This pulley stands still while a robot's upper arm turns round it, and so drives the elbow by a belt. The elbow must turn twice as far as the arm; its pulley has 48 teeth. The belt has a 3 mm pitch, is 9 mm wide and runs from 15.5 to 24.5 mm above the arm's underside, the datum for all heights here.

The pulley sits on a fixed hollow spindle, 18 mm across, which ends at 25. A flat on the spindle at 11.5 faces along the drawn-in arm, for timing. The elbow's pulley guides the belt's upper edge only.

Round it, the arm's wall has an inner radius of 50 mm. Below are four screw heads, up to 13 high, on a 52 mm circle at 45° to the arm. Inside them the arm's floor has a 36 mm opening, free down to 2.

The drive trips at 8 N m, all of which this pulley holds. Belt dust is unwelcome near wafers. 40 a year.

Twice the elbow's 48 teeth makes 96, so the pitch diameter is 96 x 3 / π = 91.7 mm. At 40 a year the pulley is turned from 6061 and its teeth are milled, held on the hub that was turned with the bore, so they run true to it. Hard anodising keeps the teeth from wearing to dust.

It has one flange, 94 mm across, under the belt. The elbow's pulley guards the other edge, so the belt runs between the two. The flange clears the arm's wall by 3 mm and the screw heads by 1.4.

The hub points down into the floor's opening, where there is room: 29 mm across in 36. That makes the seat 18 mm long without raising the top. At 8 N m a bonded joint of 18 x 18 mm sees 8,000 / 9 / 1,018 = 0.9 MPa.

The M4 set screw only times the pulley. It lies under the flange, where a key reaches it along the drawn-in arm, between the screw heads.

The model, in FreeCAD:

```python
"""Shoulder pulley, drawn upside down: z = 0 is its top, 25 above the arm's underside, and z runs down from there."""

import math
import FreeCAD as App
import Part
from FreeCAD import Vector

LEAD_IN = 0.5
PULLEY_SEAT = 18
PULLEY_H = 18
SET_SCREW_Z = 13.5
BELT_PITCH = 3
CORD_DEPTH = 0.38
TOOTH_GAP, TOOTH_DEPTH, TOOTH_W, PULLEY_FLANGE, PULLEY_FLANGE_T, PULLEY_WALL = 2, 1.25, 9.6, 2, 1, 5.5
SHOULDER_TEETH = 96


def turned(outline):
    """An outline of (radius, z), revolved about z."""
    points = [Vector(r, 0, z) for r, z in outline]
    face = Part.Face(Part.makePolygon(points + points[:1]))
    return face.revolve(Vector(0, 0, 0), Vector(0, 0, 1), 360)


def bored(body, d, mouth, floor):
    """An H7 seat with a lead-in at its mouth."""
    seat = Part.makeCylinder(d / 2, mouth - floor, Vector(0, 0, floor))
    lead_in = Part.makeCone(d / 2, d / 2 + LEAD_IN, LEAD_IN, Vector(0, 0, mouth - LEAD_IN))
    return body.cut(seat).cut(lead_in)


def tip_radius(teeth):
    return teeth * BELT_PITCH / math.tau - CORD_DEPTH


def tooth_gap(tip, end):
    """A groove with a round floor, open outwards, on the x axis."""
    r = TOOTH_GAP / 2
    x = tip - TOOTH_DEPTH + r
    wire = Part.Wire([
        Part.makeLine(Vector(end, -r, 0), Vector(x, -r, 0)),
        Part.Arc(Vector(x, -r, 0), Vector(x - r, 0, 0), Vector(x, r, 0)).toShape(),
        Part.makeLine(Vector(x, r, 0), Vector(end, r, 0)),
        Part.makeLine(Vector(end, r, 0), Vector(end, -r, 0)),
    ])
    return Part.Face(wire).extrude(Vector(0, 0, TOOTH_W))


def pulley(teeth, bore):
    """Round grooves for a belt of 3 mm pitch. The two pulleys of a belt face opposite ways, so that it runs between their flanges."""
    tip, hub, back = tip_radius(teeth), bore / 2 + PULLEY_WALL, TOOTH_W + PULLEY_FLANGE_T
    rim = round(tip) + PULLEY_FLANGE
    outside = [(tip, 0), (tip, TOOTH_W), (rim, TOOTH_W), (rim, back), (hub, back), (hub, PULLEY_H - LEAD_IN), (hub - LEAD_IN, PULLEY_H)]
    body = turned([(0, 0), *outside, (0, PULLEY_H)])
    body = bored(body, bore, PULLEY_H, 0)
    gap = tooth_gap(tip, rim + 1)
    gaps = [gap.rotated(Vector(0, 0, 0), Vector(0, 0, 1), i * 360 / teeth) for i in range(teeth)]
    body = body.cut(Part.makeCompound(gaps))
    set_screw = Part.makeCylinder(4 / 2, hub + 1, Vector(0, 0, SET_SCREW_Z), Vector(1, 0, 0))
    return body.cut(set_screw).removeSplitter()


result = pulley(SHOULDER_TEETH, PULLEY_SEAT)
Part.show(result)
```
